- Foot of a bench-mounted robot arm. It holds the first joint's drive unit and the supply socket.
- Datum: bench face z = 0, joint axis vertical, socket at 0°.
- Bench: four M8 on Ø140 from 45°; two 6 mm pins on Ø144 at 90° and 270°. Stay within Ø190.
- Drive unit, lowered in from above: Ø102 flange rests at z 80.5; twelve M4 on Ø94 (22.5° steps, none at 0°, 90°, 180°, 270°); 3 mm dowel at 191.25°. Below it is Ø85, above it Ø102. Its plugs are reached from underneath.
- A turning Ø110 ring starts at z 132.8, over a 1 mm felt ring.
- Closing plate under the foot: Ø128, 2 mm thick, four M3 on Ø118 from 0°.
- Socket: body 13 square, flange 24 high, 20 wide, 3 thick, centre z 36. Two M2.5 screws: seen from outside, one 6.5 mm right of the centre and 9.2 mm above it, the other as far left and below. M4 earth screw at z 19.
- Brake-release rod leaves at 270°, z 35.5, through a boot for a Ø10 hole. The rod ends 80 mm from the axis; the boot's Ø13.4 collar seats 6 mm short of that.
- Loads: 336 N m twist, 336 N m tilt, 285 N weight.
- Splashes. 150 a year; tooling about €4,000.

A hollow body with a web halfway up, at 150 a year and €4,000 of tooling, is a sand casting: A356, cored, then machined.

The web is 10 mm thick under the drive's flange, which gives the M4 screws 2.5 diameters of thread. Above it a Ø104 bore clears the unit by 1 mm all round and ends in a Ø112 top at z 132.

The body flares to a Ø165 foot. The arm turns, so tilt also comes over a corner, where it pulls one M8 with about 336 / 0.14 m = 2.4 kN, which the 7 mm left under the spot-faces spreads. Four scallops let the screws be driven straight down; they pass the Ø17 seats by 1 mm and have 1° of draft.

The foot is open to Ø106 for plugging in, with a recess and four M3 threads for a closing plate. An arched flat, 67 mm from the axis, keeps the socket's flange inside the foot's outline. The boot gets its own spot-face.

The part in CadQuery (millimetres):

```python
"""Base."""

import math
import cadquery as cq

CLEARANCE = 4.5
PILOT = 1.5  # depth of the centring steps
DOWEL = 3
DOWEL_LENGTH = 6
POST_SCREW = 2.5
REAR_WALL = 4.5
PLUNGER_AT = 6.5
BULKHEAD_T = 10

# the large module
od, pcd, screw, bolts, can = 102, 94, 4, 16, 85
flange_t, plate_t, stack, overhang = 8.5, 4, 26, 4.5
spline_z = flange_t - PILOT
plate_z = spline_z - plate_t
stack_z = plate_z - 1 - overhang - stack
floor_z = stack_z - overhang - 1
rear_z = floor_z - REAR_WALL

CAST_FILLET = 2
CORED_UNDER = 4
BASE_HEIGHT, BASE_TOP_R, BASE_TOP_CHAMFER, BASE_FOOT_R, FOOT_T = 132, 56, 1, 83, 8.5
BASE_WALL, BASE_BORE, BASE_COLLAR, BASE_MOUNT_Z, BASE_OPENING = 5, 104, 12, 80.5, 106
SCALLOP_R, SCALLOP_AT, SCALLOP_DRAFT = 29, 89.5, 1
ANCHOR_PCD, ANCHOR_HOLE, ANCHOR_SEAT, ANCHOR_DOWEL = 140, 9, 17, 6  # four M8 bolts and two dowels
ANCHOR_SEAT_DEPTH, FOOT_BREAK = 1.5, 0.4  # the foot's cut edges are broken
RECESS_AT, RECESS_W, RECESS_LOW, RECESS_HIGH, RECESS_PAD = 67, 29, 13, 58, 7
SOCKET_Z = 36
SOCKET_W = 20
SOCKET_H = 24
SOCKET_BODY = 13
EARTH_Z = 19
BASE_PLATE_D, BASE_PLATE_T, BASE_PLATE_PCD = 128, 2, 118
BOOT_AT = 74
BOOT_HOLE = 10
BOOT_SEAT = 14
BOOT_SEAT_DEPTH = 4


def turned(points):
    """A half section (r, z) revolved about z."""
    return cq.Workplane("XZ").polyline(points).close().revolve(360, (0, 0), (0, 1))


def around(tool, r, z=0, start=0):
    """Four of a tool on a circle."""
    shape = tool.val()
    places = cq.Workplane("XY", origin=(0, 0, z)).polarArray(r, start, 360, 4)
    return places.eachpoint(lambda place: shape.moved(place), True)


def reamed(d, depth):
    """A blind dowel hole that goes down from the origin."""
    core = d / 2 - 0.1
    return turned([(0, 0), (d / 2, 0), (d / 2, -depth), (core, -depth), (core, -depth - 0.6), (0, -depth - 0.6 - 0.6 * core)])


def roots(z, bore):
    """Picks the curves where a bulkhead's face at that height meets the wall."""
    def picked(e):
        middle = e.positionAt(0.5)
        level = all(abs(e.positionAt(t).z - z) < 0.001 for t in (0, 0.5, 1))
        return level and e.geomType() != "LINE" and math.hypot(middle.x, middle.y) > bore / 2
    return picked


def base_radius(z):
    return BASE_FOOT_R + (BASE_TOP_R - BASE_FOOT_R) * z / BASE_HEIGHT


def base_body():
    """The flared cone with its four scallops."""
    body = turned([(0, 0), (BASE_FOOT_R - 0.5, 0), (BASE_FOOT_R - 0.5, 2.5), (BASE_TOP_R, BASE_HEIGHT), (0, BASE_HEIGHT)])
    scallop = cq.Solid.makeCone(SCALLOP_R, SCALLOP_R + BASE_HEIGHT * math.tan(math.radians(SCALLOP_DRAFT)), BASE_HEIGHT)
    return body.cut(around(cq.Workplane(obj=scallop), SCALLOP_AT, FOOT_T, 45))


def base_room():
    """The cored inside: four lobes between the scallops, parted by the bulkhead."""
    inside = lambda z: (base_radius(z) - BASE_WALL, z)
    low, high, collar = BASE_MOUNT_Z - BULKHEAD_T, BASE_MOUNT_Z + PILOT, BASE_HEIGHT - BASE_COLLAR
    bore, mouth = (can - CORED_UNDER) / 2, (BASE_BORE - CORED_UNDER) / 2
    room = turned([(0, 0), (BASE_OPENING / 2, 0), (BASE_OPENING / 2, FOOT_T), inside(FOOT_T), inside(low), (bore, low), (bore, high), inside(high),
                   inside(collar - 4), (mouth, collar), (mouth, BASE_HEIGHT), (0, BASE_HEIGHT)])
    room = room.cut(cq.Workplane("XY").polarArray(SCALLOP_AT, 45, 360, 4).circle(SCALLOP_R + BASE_WALL + 1.5).extrude(BASE_HEIGHT))
    room = room.cut(
        cq.Workplane("XY", origin=(RECESS_AT - RECESS_PAD, 0, 0))
        .box(30, RECESS_W + 2 * BASE_WALL, low + 1, centered=(False, True, False))
    )
    for z in (low, high):
        room = room.edges().filter(roots(z, can)).fillet(CAST_FILLET)
    return room


base = base_body().cut(base_room())

# the module's seat and the bore above it
r, seat, high = can / 2, (od + 1) / 2, BASE_MOUNT_Z + PILOT
base = base.cut(turned([
    (0, BASE_MOUNT_Z - BULKHEAD_T - 1), (r, BASE_MOUNT_Z - BULKHEAD_T - 1), (r, BASE_MOUNT_Z - 0.5), (r + 0.5, BASE_MOUNT_Z), (seat, BASE_MOUNT_Z), (seat, high + 1),
    (BASE_BORE / 2, high + 1), (BASE_BORE / 2, BASE_HEIGHT - 0.5), (BASE_BORE / 2 + 0.5, BASE_HEIGHT), (0, BASE_HEIGHT)]))
edge = BASE_TOP_R - BASE_TOP_CHAMFER
base = base.cut(turned([(edge - 1, BASE_HEIGHT + 1), (edge + 3, BASE_HEIGHT - 3), (edge + 3, BASE_HEIGHT + 1)]))

# the base plate's recess
base = base.cut(cq.Workplane("XY").circle(BASE_PLATE_D / 2 + 0.25).extrude(BASE_PLATE_T + 0.2))
base = base.faces("<Z").edges().chamfer(FOOT_BREAK)

# the arched recess and the socket's opening
base = base.cut(
    cq.Workplane("YZ", origin=(RECESS_AT, 0, (RECESS_LOW + RECESS_HIGH) / 2))
    .rect(RECESS_W, RECESS_HIGH - RECESS_LOW)
    .extrude(20)
    .edges("|X and >Z").fillet(RECESS_W / 2 - 2)
    .edges("|X and <Z").fillet(4.5)
)
base = base.cut(
    cq.Workplane("YZ", origin=(RECESS_AT, 0, SOCKET_Z))
    .rect(SOCKET_BODY + 0.4, SOCKET_BODY + 0.4)
    .extrude(-RECESS_PAD - 1)
    .edges("|X").fillet(3.2)
)

# in the bulkhead: the module's screws, its dowel, and room for the tips of its own four screws
mount_angles = [math.radians(k * 360 / bolts) for k in range(bolts) if k % (bolts // 4)]
base = base.cut(
    cq.Workplane("XY", origin=(0, 0, BASE_MOUNT_Z))
    .pushPoints([(pcd / 2 * math.cos(a), pcd / 2 * math.sin(a)) for a in mount_angles])
    .circle(screw / 2)
    .extrude(-BULKHEAD_T - 0.3)
)
base = base.cut(
    reamed(DOWEL, DOWEL_LENGTH / 2 + 0.3)
    .translate((pcd / 2, 0, BASE_MOUNT_Z))
    .rotate((0, 0, 0), (0, 0, 1), 180 + 180 / bolts)
)
tip = turned([(0, 0), (CLEARANCE / 2, 0), (CLEARANCE / 2, -1), (0, -1 - 0.6 * CLEARANCE / 2)])
base = base.cut(around(tip, pcd / 2, BASE_MOUNT_Z))

# in the foot: anchors, dowels and the base plate's screws
anchor_r, anchor_seat_z = ANCHOR_HOLE / 2, FOOT_T - ANCHOR_SEAT_DEPTH
anchor = turned([
    (0, -0.2), (anchor_r + FOOT_BREAK + 0.2, -0.2), (anchor_r, FOOT_BREAK), (anchor_r, anchor_seat_z - FOOT_BREAK), (anchor_r + FOOT_BREAK, anchor_seat_z),
    (ANCHOR_SEAT / 2, anchor_seat_z), (ANCHOR_SEAT / 2, FOOT_T + 0.2), (0, FOOT_T + 0.2)])
base = base.cut(around(anchor, ANCHOR_PCD / 2, 0, 45))
foot_dowel = reamed(ANCHOR_DOWEL, 5).rotate((0, 0, 0), (1, 0, 0), 180)
for side in (1, -1):
    base = base.cut(foot_dowel.translate((0, side * (ANCHOR_PCD + 4) / 2, 0)))
base = base.cut(
    cq.Workplane("XY", origin=(0, 0, BASE_PLATE_T + 0.2))
    .polarArray(BASE_PLATE_PCD / 2, 0, 360, 4)
    .circle(3 / 2)
    .extrude(FOOT_T - BASE_PLATE_T - 0.2 + 0.3)
)

# in the recess: the socket's screws and the earth screw
socket_screws = [(side * (SOCKET_W / 2 - 3.5), SOCKET_Z + side * (SOCKET_H / 2 - 2.8)) for side in (1, -1)]
recess = cq.Workplane("YZ", origin=(RECESS_AT, 0, 0))
base = base.cut(recess.pushPoints(socket_screws).circle(POST_SCREW / 2).extrude(-RECESS_PAD - 0.3))
base = base.cut(recess.pushPoints([(0, EARTH_Z)]).circle(4 / 2).extrude(-RECESS_PAD - 0.3))

# on the line from the plunger of J1's brake out through the wall
release = cq.Workplane("XZ", origin=(0, -BOOT_AT - BOOT_SEAT_DEPTH, BASE_MOUNT_Z + rear_z - PLUNGER_AT))
base = base.cut(release.circle(BOOT_SEAT / 2).extrude(-BOOT_SEAT_DEPTH))
base = base.cut(release.circle(BOOT_HOLE / 2).extrude(-BOOT_SEAT_DEPTH - BASE_WALL - 0.3))

result = base
```
